- Backbone of a quadcopter: carries the electronics and ties four rotor arms together. 3,000 a year, outdoor use, as light as possible.
- Datum: centre of the board stack, nose toward +y, mm.
- Arms, 7 mm thick, lie underneath with a 2 mm plate below them. M4 screws rise from below at (±40.4, 45.9), (±37.7, 26.6), (±38.1, -25.6), (±38.2, -45.1). An arm must come off with a tool from below only.
- M4 standoffs on top: (±23, 156), (±18.5, ±56.5), (±23, -160).
- Boards: M3 at (±15.25, ±15.25), screwed from below. Transmitter: M3 at (±10, -90) and (±10, -110).
- Camera side plates: upright tabs 11 x 2 at (±16, 138), long side fore and aft.
- A 2.5 x 1 cable tie passes at (±14, -65); a 20 mm battery strap at x = ±38.
- Stuck on top with foam tape: a capacitor, on a 10 x 12 pad at (0, -65), and a receiver, 18 x 11, at (0, -148).
- Load: each front rotor lifts 40 N at x = ±178.5.

The plate has to carry bending across the body and otherwise weigh little. A front rotor gives 40 x 178.5 = 7.1 N m. With the lower plate's mid-plane 9.5 mm away, that is 750 N of compression here.

I use 3 mm 6061-T6, routed and anodised. Two unbroken cross bars at y = ±28, one for each pair of rotors, are 6 mm wide. The front one works at 750 / 18 = 42 MPa against a yield of 276.

The alloy is soft enough for broaching nuts, so the arm holes are 6.4 mm and the board holes 4.2 mm. The nuts are pressed in from above and the screws pull them tighter.

Elsewhere, large windows leave 3 mm rails along the 38 mm waist and a lug round each board and transmitter screw. Pockets from below leave a 0.8 mm skin beside the strap slots, between the arm nuts, between the cable tie's two slots, and at the tail. The strap slots are 5 x 36 mm, so a 20 mm strap can shift fore and aft.

The model, in CadQuery:

```python
"""Main plate."""

import cadquery as cq

CLAMP_T = 2
ARM_T = 7
MAIN_T = 3
CHEEK_T = 2
M3_CLEAR = 3.2
M4_CLEAR = 4.2
PRESS_NUT_HOLE = 6.4
STACK_NUT_HOLE = 4.2
CLAMP_Z = 2.2  # it stands on the heads of the arm screws
ARM_Z = CLAMP_Z + CLAMP_T
BODY_HALF, EAR_R = 29, 6
END_X, NOSE_Y, TAIL_Y = BODY_HALF - EAR_R, 156, -160
MID_X, MID_Y = 18.5, 56.5
STANDOFFS = [(s * x, y) for x, y in ((END_X, NOSE_Y), (MID_X, MID_Y), (MID_X, -MID_Y), (END_X, TAIL_Y)) for s in (-1, 1)]
NOTCH_Y = -142.5
HUB_HALF, HUB_FLARE, HUB_Y = 44.7, 2.8, 52.5  # the wide middle of the two lower plates
STRAP_X, STRAP_SLOT = 38, (5, 36)  # takes a 20 mm battery strap
WAIST_HALF, SHOULDER_HALF, CHIN_Y, STERN_Y = 19, 24, 152, -162.5
RIM, POCKET_R, SKIN = 2.5, 2.5, 0.8  # the ribbed undersides
CHORD_Y = 28
CHORD_W = 6
RAIL_W, BAY_HALF, HUB_WINDOW_HALF, GUSSET_Y = 3, 13.5, 28.5, 46
STACK_LUG, VTX_LUG, NUT_SEAT = 4.5, 4, 6.4  # metal round the stack's nuts, the transmitter's screws and the arms' nuts
CAMERA_WINDOW, CAP_BAR = (25, 22, 4), 12
FRONT_MOTOR, FRONT_SWEEP = (178.5, 124), 32
REAR_MOTOR, REAR_SWEEP = (165, -140.5), 39.5
ROOT_HOLES = [(-158.5, 7), (-171, -8)]
ROTORS = [("front left", (-FRONT_MOTOR[0], FRONT_MOTOR[1]), 180 - FRONT_SWEEP, -1, 39, 103),
          ("front right", FRONT_MOTOR, FRONT_SWEEP, 1, 28, 79),
          ("rear right", REAR_MOTOR, -REAR_SWEEP, -1, -1, 152),
          ("rear left", (-REAR_MOTOR[0], REAR_MOTOR[1]), 180 + REAR_SWEEP, 1, -29, 0)]
STACK_PITCH = 30.5
CAP_D = 16
TIE_W = 2.5
TIE_T = 1
TIE_Y = -65
STACK = [(i * STACK_PITCH / 2, j * STACK_PITCH / 2) for i in (-1, 1) for j in (-1, 1)]
CAMERA_BAY = 30
TAB_Y = 138
TAB_L = 11
TAB_PLAY = 0.1
TAB_SLOT = (TAB_L - 0.5, CHEEK_T + 2 * TAB_PLAY)
CHEEK_X = (CAMERA_BAY + CHEEK_T) / 2
VTX_Y = -100
VTX_PITCH = 20
VTX_HOLES = [(i * VTX_PITCH / 2, VTX_Y + j * VTX_PITCH / 2) for i in (-1, 1) for j in (-1, 1)]
BATTERY_LEAD_D = 5.5
TIE_HALF = CAP_D / 2 + BATTERY_LEAD_D


def rounded(corners):
    """A polygon through corners (x, y, radius)."""
    face = cq.Face.makeFromWires(cq.Wire.makePolygon([cq.Vector(x, y, 0) for x, y, _ in corners], close=True))
    for x, y, radius in corners:
        if radius:
            corner = min(face.Vertices(), key=lambda v: (v.Center() - cq.Vector(x, y, 0)).Length)
            face = face.fillet2D(radius, [corner])
    return face.outerWire()


def prism(wires, height):
    """The outlines, extruded up from z = 0."""
    return cq.Workplane("XY").newObject(wires).toPending().extrude(height)


def mirrored(half):
    """The corners of a right half, and those of the left."""
    return half + [(-x, y, r) for x, y, r in reversed(half) if x]


def fore_and_aft(front):
    """The corners ahead of y = 0, and those behind it."""
    return front + [(x, -y, r) for x, y, r in reversed(front)]


def arm_place(rotor):
    """One arm serves all four corners: it is turned over under the clockwise rotors."""
    _, (x, y), angle, hand, *_ = rotor
    return (cq.Location((x, y, ARM_Z + (ARM_T if hand < 0 else 0)), (0, 0, 1), angle)
            * cq.Location((0, 0, 0), (1, 0, 0), 180 if hand < 0 else 0))


ARM_SCREWS = [(arm_place(rotor) * cq.Location((x, y, 0))).toTuple()[0][:2] for rotor in ROTORS for x, y in ROOT_HOLES]


def main_plate_windows():
    """They leave two rails, the cross bars, and a lug for each screw of the stack and the transmitter."""
    rail, inner, outer = WAIST_HALF - RAIL_W, CHORD_Y - CHORD_W / 2, CHORD_Y + CHORD_W / 2
    near, far, cap_front, nose = STACK_PITCH / 2 - STACK_LUG, STACK_PITCH / 2 + STACK_LUG, -TIE_Y - CAP_BAR / 2, TAB_Y - CAMERA_WINDOW[1] / 2 - RAIL_W
    hub = fore_and_aft([(near, inner, 3), (near, near, 4), (far, near, 4), (far, inner - 1, 2), (HUB_WINDOW_HALF, inner - 3, 2)])
    bay = [(BAY_HALF, cap_front, 4), (BAY_HALF, GUSSET_Y + 3, 4), (HUB_WINDOW_HALF, GUSSET_Y, 3), (HUB_WINDOW_HALF, outer + 4, 3), (BAY_HALF, outer, 20)]
    front = [(rail, nose, 4), (rail, cap_front + RAIL_W, 4)]
    lug = [(rail, VTX_LUG, 3), (VTX_PITCH / 2 - VTX_LUG, VTX_LUG, 3), (VTX_PITCH / 2 - VTX_LUG, -VTX_LUG, 3), (rail, -VTX_LUG, 3)]
    rear = [(rail, TIE_Y - CAP_BAR / 2, 4), *[(x, VTX_Y + k * VTX_PITCH / 2 + y, r) for k in (1, -1) for x, y, r in lug], (rail, NOTCH_Y, 4)]
    return [rounded(mirrored(half)) for half in (hub, bay, [(x, -y, r) for x, y, r in bay], front, rear)]


def main_plate_pockets():
    """Beside each strap slot, between the two nuts of each arm, and under the capacitor and the receiver."""
    spans = [(HUB_WINDOW_HALF - 2 * POCKET_R, STRAP_X - STRAP_SLOT[0] / 2 - RIM, -STRAP_SLOT[1] / 2, STRAP_SLOT[1] / 2)]
    nuts = sorted(y for x, y in ARM_SCREWS if x > 0)
    spans += [(HUB_WINDOW_HALF + RIM, HUB_HALF - RIM, back + NUT_SEAT, front - NUT_SEAT) for back, front in (nuts[:2], nuts[2:])]
    pockets = [[(x0, y0), (x1, y0), (x1, y1), (x0, y1)] for x0, x1, y0, y1 in spans]
    tail = [(WAIST_HALF - RAIL_W, NOTCH_Y - RIM), (END_X - 2, TAIL_Y + NUT_SEAT), (END_X - 8, STERN_Y + RIM)]
    cap = [(TIE_HALF - RIM, TIE_Y + CAP_BAR / 2 - RIM), (TIE_HALF - RIM, TIE_Y - CAP_BAR / 2 + RIM)]
    return ([rounded([(side * x, y, POCKET_R) for x, y in pocket]) for side in (-1, 1) for pocket in pockets]
            + [rounded(mirrored([(x, y, POCKET_R) for x, y in half])) for half in (tail, cap)])


outline = mirrored([(END_X - EAR_R - 5, CHIN_Y, 3), (END_X - 4, NOSE_Y + EAR_R, 4), (BODY_HALF, NOSE_Y + EAR_R, EAR_R), (BODY_HALF, CHIN_Y, 6),
                    (WAIST_HALF, TAB_Y - 16, 20), (WAIST_HALF, MID_Y + 14, 10), (SHOULDER_HALF, MID_Y + 4, 6), (BODY_HALF, HUB_Y, 3),
                    (HUB_HALF + HUB_FLARE, HUB_Y, 5), (HUB_HALF, STRAP_SLOT[1] / 2, 20), (HUB_HALF, -HUB_Y, 5), (BODY_HALF, -HUB_Y, 3),
                    (SHOULDER_HALF, -MID_Y - 4, 6), (WAIST_HALF, -MID_Y - 14, 10), (WAIST_HALF, NOTCH_Y, 10), (BODY_HALF, TAIL_Y + 4, 6),
                    (BODY_HALF, TAIL_Y - EAR_R, EAR_R), (END_X - 4, TAIL_Y - EAR_R, 3), (END_X - 8, STERN_Y, 3)])
camera_window = (cq.Workplane("XY", origin=(0, TAB_Y, 0)).rect(*CAMERA_WINDOW[:2]).extrude(MAIN_T)
                 .edges("|Z").fillet(CAMERA_WINDOW[2]))
strap_slots = (cq.Workplane("XY").pushPoints([(-STRAP_X, 0), (STRAP_X, 0)]).rect(*STRAP_SLOT).extrude(MAIN_T)
               .edges("|Z").fillet(2))
plate = (
    prism([rounded(outline)], MAIN_T)
    .cut(prism(main_plate_windows(), MAIN_T))
    .cut(camera_window)
    .cut(strap_slots)
    .pushPoints([(-CHEEK_X, TAB_Y), (CHEEK_X, TAB_Y)])
    .slot2D(sum(TAB_SLOT), TAB_SLOT[1], 90)
    .cutBlind(MAIN_T)
    .pushPoints([(-TIE_HALF - TIE_T / 2, TIE_Y), (TIE_HALF + TIE_T / 2, TIE_Y)])
    .slot2D(TIE_W + 0.5 + CHEEK_T + 2 * TAB_PLAY, CHEEK_T + 2 * TAB_PLAY, 90)
    .cutBlind(MAIN_T)
)
for places, d in ((STANDOFFS, M4_CLEAR), (ARM_SCREWS, PRESS_NUT_HOLE), (STACK, STACK_NUT_HOLE), (VTX_HOLES, M3_CLEAR)):
    plate = plate.pushPoints(places).circle(d / 2).cutBlind(MAIN_T)
plate = plate.cut(prism(main_plate_pockets(), MAIN_T - SKIN))

result = plate
```
